A round floor robot (2.3 kg, 0.28 m/s, indoors) needs a front shell that gives way when it hits furniture until the chassis stops it after 4 mm, and yaws slightly under glancing blows; 60,000 a year. From the robot's centre and the floor, in mm, it slides on two upright 5.4 posts 127 ahead and 56 aside, rests on ribs 29.8 high at 82° either side of straight ahead, and is returned by two springs of 5 bore, 24 long at rest, whose rear ends sit 130 ahead, 11 aside and 36.5 high. It must break light beams 141 ahead, 29 aside and 38 high after 1 mm, hold a pane 210 wide from 45 to 59 high, take a closing rim below at 16.6, fixed at radius 155.5 at 0, ±35 and ±70°, and clear a deck 77.5 high and a rear shell that begins 160 aside and 9 behind.

The shell takes ½ × 2.3 × 0.28² = 0.09 J per blow, so I choose tough ABS, injection moulded with a 2.4 mm wall and 0.6° of draft. Its outer radius is 159.4 mm, and its top at 76.5 mm runs 1 mm under the deck.

Two tongues carry slots 6 mm wide round the 5.4 mm posts. The play lets the shell yaw, and the slots' rear ends stop it at rest. They leave 4.3 mm of room, so the posts do not take the blow at 4 mm. Skids at the flanks, 2.5 mm thick like the tongues, ride on the ribs.

Pegs of 4.3 mm hold the springs. Vanes 1.8 mm thick end 142 mm ahead, 1 mm short of the beams. Five bosses take the rim's screws. The window opening widens toward the back, so the pane goes in from inside. One large slide forms the inside above the tongues, with pegs, vanes and window.

The model, in FreeCAD:

```python
"""Bumper."""

from math import cos, radians, sin, tan

import FreeCAD as App
import Part
from FreeCAD import Vector

SIDES = (1, -1)
DRAFT = 0.6
PILOT, BOSS = 1.7, 4.8  # thread-forming screws
BODY_R = 160
BUMPER_END_Y = 0
SPLIT_ANGLE = 30
FRONT_WALL_R = 148
SHOULDER_Z = 76.5
SHOULDER_R = 6.5
BUMPER_R, BUMPER_WALL, BUMPER_Z, BUMP = 159.4, 2.4, 16.6, 4
LOW_RIM_SCREW_R = 155.5
LOW_RIM_ANGLES = (-70, -35, 0, 35, 70)
SLEEVE_AT = (56, -127)
SLEEVE_D = 5.4
TONGUE_W = 11
TONGUE_ZS = (30, 32.5)
BUMPER_LIP_R = 149
SKID_ARC = (77, 84)
BUMP_SPRING_X = 11
BUMP_SPRING_YS = (-154, -130)
BUMP_SPRING_Z = 36.5
BUMP_SPRING_D = 6
BARRIER_AT = (29, -141)
VANE_GAP = 1
WINDOW_X = 105
WINDOW_ZS = (45, 59)
FRONT_Z = 44


def ahead(r, angle, z):
    """A place at radius r, so many degrees to the left of straight ahead."""
    return Vector(r * sin(radians(angle)), -r * cos(radians(angle)), z)


def wire(*curves):
    return Part.Wire([c.toShape() for c in curves])


def oblong(x0, x1, z0, z1, r, y):
    """An upright rectangle with corner radius r."""
    c = r * (1 - cos(radians(45)))
    return wire(
        Part.LineSegment(Vector(x0 + r, y, z0), Vector(x1 - r, y, z0)),
        Part.Arc(Vector(x1 - r, y, z0), Vector(x1 - c, y, z0 + c), Vector(x1, y, z0 + r)),
        Part.LineSegment(Vector(x1, y, z0 + r), Vector(x1, y, z1 - r)),
        Part.Arc(Vector(x1, y, z1 - r), Vector(x1 - c, y, z1 - c), Vector(x1 - r, y, z1)),
        Part.LineSegment(Vector(x1 - r, y, z1), Vector(x0 + r, y, z1)),
        Part.Arc(Vector(x0 + r, y, z1), Vector(x0 + c, y, z1 - c), Vector(x0, y, z1 - r)),
        Part.LineSegment(Vector(x0, y, z1 - r), Vector(x0, y, z0 + r)),
        Part.Arc(Vector(x0, y, z0 + r), Vector(x0 + c, y, z0 + c), Vector(x0 + r, y, z0)),
    )


def slot(x, back, front, width, z0, z1):
    """A plate along y with round ends about back and front."""
    h = width / 2
    profile = wire(
        Part.Arc(Vector(x + h, back, z0), Vector(x, back + h, z0), Vector(x - h, back, z0)),
        Part.LineSegment(Vector(x - h, back, z0), Vector(x - h, front, z0)),
        Part.Arc(Vector(x - h, front, z0), Vector(x, front - h, z0), Vector(x + h, front, z0)),
        Part.LineSegment(Vector(x + h, front, z0), Vector(x + h, back, z0)),
    )
    return Part.Face(profile).extrude(Vector(0, 0, z1 - z0))


def sector(r0, r1, a0, a1, z0, z1):
    """A piece of a ring between two angles from straight ahead."""
    mid = (a0 + a1) / 2
    profile = wire(
        Part.Arc(ahead(r0, a0, z0), ahead(r0, mid, z0), ahead(r0, a1, z0)),
        Part.LineSegment(ahead(r0, a1, z0), ahead(r1, a1, z0)),
        Part.Arc(ahead(r1, a1, z0), ahead(r1, mid, z0), ahead(r1, a0, z0)),
        Part.LineSegment(ahead(r1, a0, z0), ahead(r0, a0, z0)),
    )
    return Part.Face(profile).extrude(Vector(0, 0, z1 - z0))


def post(d, start, length, taper, direction):
    """A round post that narrows by the taper on the way."""
    return Part.makeCone(d / 2, d / 2 - length * tan(radians(taper)), length, start, direction)


def side_wall(r, z0, by, inner_r=0, fall=0):
    """The round body from z0 up to its shoulder, less a wall of thickness by."""
    lean = (SHOULDER_Z - z0) * tan(radians(DRAFT))
    bottom = z0 - bool(by)
    a = Vector(0, inner_r, bottom)
    b = Vector(0, r - by, bottom)
    corner = Vector(0, r - by - lean, SHOULDER_Z - by - fall)
    d = Vector(0, inner_r, SHOULDER_Z - by + fall)

    # The rounded shoulder
    radius = SHOULDER_R - by
    down = (b - corner).normalize()
    inward = (d - corner).normalize()
    half = down.getAngle(inward) / 2
    p = corner + down * (radius / tan(half))
    q = corner + inward * (radius / tan(half))
    middle = corner + (down + inward).normalize() * (radius / sin(half) - radius)

    profile = wire(
        Part.LineSegment(a, b),
        Part.LineSegment(b, p),
        Part.Arc(p, middle, q),
        Part.LineSegment(q, d),
        Part.LineSegment(d, a),
    )
    return Part.Face(profile).revolve(Vector(0, 0, 0), Vector(0, 0, 1), 360)


def window_opening():
    """The infrared window's outline, which widens toward the back"""
    front, back = -BODY_R - 1, -105
    by = (back - front) * tan(radians(1))
    z0, z1 = WINDOW_ZS
    return Part.makeLoft([
        oblong(-WINDOW_X, WINDOW_X, z0, z1, 3, front),
        oblong(-WINDOW_X - by, WINDOW_X + by, z0 - by, z1 + by, 3 + by, back),
    ], True, True)


def behind_bumper(s):
    """What lies behind the slanted, drafted end on one side."""
    block = Part.makeBox(240, 260, 70, Vector(0 if s > 0 else -240, 0, 0))
    block.Placement = App.Placement(
        Vector(0, BUMPER_END_Y - BODY_R * tan(radians(SPLIT_ANGLE)), BUMPER_Z - 3),
        App.Rotation(Vector(0, 0, 1), s * SPLIT_ANGLE) * App.Rotation(Vector(1, 0, 0), -DRAFT),
    )
    return block


(x, y), (low, high) = SLEEVE_AT, TONGUE_ZS
UP, BACK = Vector(0, 0, 1), Vector(0, 1, 0)
bosses = [ahead(LOW_RIM_SCREW_R, a, BUMPER_Z) for a in LOW_RIM_ANGLES]

bumper = side_wall(BUMPER_R, BUMPER_Z, 0, BUMPER_LIP_R)
bumper = bumper.cut(side_wall(BUMPER_R, BUMPER_Z, BUMPER_WALL, BUMPER_LIP_R - 1, 0.3))
for tool in [behind_bumper(s) for s in SIDES] + [window_opening()]:
    bumper = bumper.cut(tool)

pads = [post(BOSS, at, high - BUMPER_Z, -DRAFT, UP) for at in bosses]
# The tapered cores of holes in which thread-forming screws bite
pockets = [post(PILOT + 0.1, at, high - 1.6 - BUMPER_Z, DRAFT, UP) for at in bosses]

for s in SIDES:
    # A slotted tongue, a skid that carries the flank, a spring's peg and a vane for the light barrier
    tongue = slot(s * x, y, -BODY_R, TONGUE_W, low, high)
    pads.append(tongue.common(Part.makeCylinder(BUMPER_R - 1, high - low, Vector(0, 0, low))))
    pockets.append(slot(s * x, y - 0.3, y - BUMP, SLEEVE_D + 0.6, low, high))
    pads.append(sector(FRONT_WALL_R - 1, BUMPER_R - 1, s * SKID_ARC[0], s * SKID_ARC[1], low, high))

    seat_y, peg_y = -(BUMPER_R - 1.6), BUMP_SPRING_YS[0]
    pads.append(post(BUMP_SPRING_D + 1, Vector(s * BUMP_SPRING_X, seat_y, BUMP_SPRING_Z), peg_y - seat_y, 1, BACK))
    pads.append(post(BUMP_SPRING_D - 1.7, Vector(s * BUMP_SPRING_X, peg_y, BUMP_SPRING_Z), 13, 1.5, BACK))

    vane_x, vane_z = s * BARRIER_AT[0], FRONT_Z - 6
    y0, y1 = -(BUMPER_R - 4), BARRIER_AT[1] - VANE_GAP
    by = (y1 - y0) * tan(radians(1))
    pads.append(Part.makeWedge(
        vane_x - 0.9, y0, vane_z - 2.5, vane_z - 2.5 + by, vane_x - 0.9 + by,
        vane_x + 0.9, y1, vane_z + 2.5, vane_z + 2.5 - by, vane_x + 0.9 - by,
    ))

bumper = bumper.multiFuse(pads).removeSplitter()
for tool in pockets:
    bumper = bumper.cut(tool)

result = bumper.removeSplitter()
Part.show(result)
```
